- Hides a side beam of a tilting leg section and keeps hands off it. Patients and staff touch it daily.
- Axes: u up the leg, w toward the patient's front, x outward from the beam's inner face.
- Beam: x 0 to 50, u 12 to 620, w -110 to -10.
- Fixing: M5 threads in posts that end at x 87, w -60, u 85, 330 and 570.
- A 30 mm rod slides out past u 0, at x 25, w -35.
- A front panel ends at x -3, with its face at w 0.
- The backrest's rear face lies at w 2 from u 630 up. It turns 15 degrees back about u 655, w -23.
- Table flat and lowest: a fixed post, x 25 to 65, reaches w -173 between u 585 and 645; an arm reaches w -195 at u 420.
- 150 a year, disinfected often.

At 150 a year a large, shallow shell is vacuum-formed: one simple mould, and no injection tool to pay off. The shell has about twice the area of its opening, so ABS sheet of 6 mm draws down to about 3 mm on average. Three degrees of draft and a 12 mm edge radius let it leave the mould and wipe clean. A field raised by 6 mm stiffens the outer face and rests on the three posts.

The neighbours draw the outline. The front edge lies at w 0, flush with the panel. The rear edge lies at w -198 at the lower end and rises to -119 at the upper one; left straight, it would strike the fixed post when the table lies lowest. The upper front corner is cut back, since the reclining backrest sweeps through it.

A notch 36 mm wide clears the rod by 3 mm. It narrows to 31 mm where it opens at the rim, so the cover still goes on sideways with the rod in place. The screw holes are 6.6 mm for M5, because ABS moves about 0.8 mm over 485 mm in 20 degrees.

The model, in CadQuery:

```python
"""Left cover.

Here x is the brief's u, y is its w, and z runs outward from the rim, which lies at the brief's x -2.
BEAM_X and COVER_X are counted from the middle of the table.
"""

import math
import cadquery as cq

CLEAR = {3: 3.4, 4: 4.5, 5: 5.5, 6: 6.6, 8: 9, 10: 11, 12: 13.5}  # ISO 273 clearance holes
BEAM_X = 240
BEAM_W = -60
COVER_X, COVER_DEEP, COVER_STEP, COVER_WALL, COVER_DRAFT, COVER_EDGE = 213, 86, 6, 3, 3, 12
COVER = [(0, 0, 18), (0, -198, 100), (420, -192, 500), (688, -119, 36), (688, -58, 40), (632, 0, 30)]
COVER_FIELD = [(30, -30, 20), (30, -167, 70), (418, -162, 470), (658, -97, 18), (658, -68, 20), (620, -30, 20)]
COVER_SCREWS, COVER_NOTCH_D, COVER_NOTCH = (85, 330, 570), 36, (BEAM_X - COVER_X, 9)
SLIDE_W = -35


def outline(corners, grow=0):
    """A polygon; the third number rounds that corner."""
    points = [cq.Vector(x, y, 0) for x, y, _ in corners]
    face = cq.Face.makeFromWires(cq.Wire.makePolygon(points, close=True))
    for point, (_, _, radius) in zip(points, corners):
        corner = min(face.Vertices(), key=lambda v: (v.Center() - point).Length)
        face = face.fillet2D(radius, [corner])
    wire = face.outerWire()
    return wire.offset2D(grow)[0] if grow else wire


def cover_body(inset=0, below=0):
    """The side cover as a solid with its rim on z = 0, or with an inset the room inside it."""
    rim = outline(COVER, below * math.tan(math.radians(COVER_DRAFT)) - inset)
    field = outline(COVER_FIELD, -inset * math.tan(math.radians(15)))
    step = (
        cq.Workplane("XY")
        .add(field)
        .toPending()
        .extrude(COVER_STEP, taper=60)
        .translate((0, 0, COVER_DEEP - inset))
    )
    return (
        cq.Workplane("XY")
        .add(rim)
        .toPending()
        .extrude(COVER_DEEP - inset + below, taper=COVER_DRAFT)
        .edges(">Z")
        .fillet(COVER_EDGE - inset)
        .translate((0, 0, -below))
        .union(step)
    )


cover = cover_body().cut(cover_body(COVER_WALL, 1))

for z in COVER_NOTCH:
    cover = cover.cut(cq.Workplane("YZ").center(SLIDE_W, z).circle(COVER_NOTCH_D / 2).extrude(20))

cover = (
    cover.faces(">Z")
    .workplane(origin=(0, 0, 0))
    .pushPoints([(u, BEAM_W) for u in COVER_SCREWS])
    .hole(CLEAR[6])  # wide for M5, so that the plastic can grow with heat
)

result = cover
```
